Two hoist columns stand either side of a palletizer, each with a 20 mm steel deck on top. One member has to join the decks and keep the two hoist drives in line. We build 25 machines a year.

Measured from the machine's middle and the decks' top face:
- The decks begin at ±940. The member lies on them, and must end before ±1,260, where bolts follow.
- Across its width it has 190 mm of room.
- Two shaft brackets are welded to its front face. Their roots are 135 high, with the top edge 147 above the decks.
- When the hoist runs into its upper stops, each deck is pushed up with 18 kN at ±990, while the columns hold it down at ±1,290.
- Indoors, damp, painted.

The upper stops set the strength. Each pushes up 300 mm inside the place where its deck is held, so the whole length between them sees 18 x 0.3 = 5.4 kN m. The brackets set the height: their roots reach up to 147, the last 7 on the tube's rounded corner, where the weld fills the gap.

A square tube of 150 x 150 x 5 in S235 answers both. Its section modulus is about 131 cm³, so a hit on the stops gives 41 MPa. An I-beam of that height would take the bending too, but has no flat front face for the brackets and twists easily under their overhang.

At 2,480 long it lies 300 on each deck, which gives long weld seams, and it ends 20 short of the limit. The piece is simply sawn to length. Brackets and decks are located by the welding jig, so it needs no holes.

CAD program (FreeCAD, mm):

```python
"""Top beam. Z runs along it from one sawn end, and Y points up; the origin lies in the middle of the section.
The machine's middle is at Z = 1240, and the decks' top face at Y = -75."""

import FreeCAD as App
import Part
from FreeCAD import Vector


def tube(w, h, wall):
    return {"type": "box", "w": w, "h": h, "wall": wall, "r": 2 * wall}


TOP_BEAM = tube(150, 150, 5)
TOP_BEAM_L = 2480


def rounded_bar(w, h, r, length):
    """A rectangular bar along Z, centred on the origin, with its long edges rounded."""
    bar = Part.makeBox(w, h, length, Vector(-w / 2, -h / 2, 0))
    long_edges = [e for e in bar.Edges if e.BoundBox.ZLength > length / 2]
    return bar.makeFillet(r, long_edges)


w, h, wall, r = (TOP_BEAM[k] for k in ("w", "h", "wall", "r"))
outside = rounded_bar(w, h, r, TOP_BEAM_L)
inside = rounded_bar(w - 2 * wall, h - 2 * wall, r - wall, TOP_BEAM_L)
beam = outside.cut(inside)

result = beam
Part.show(result)
```
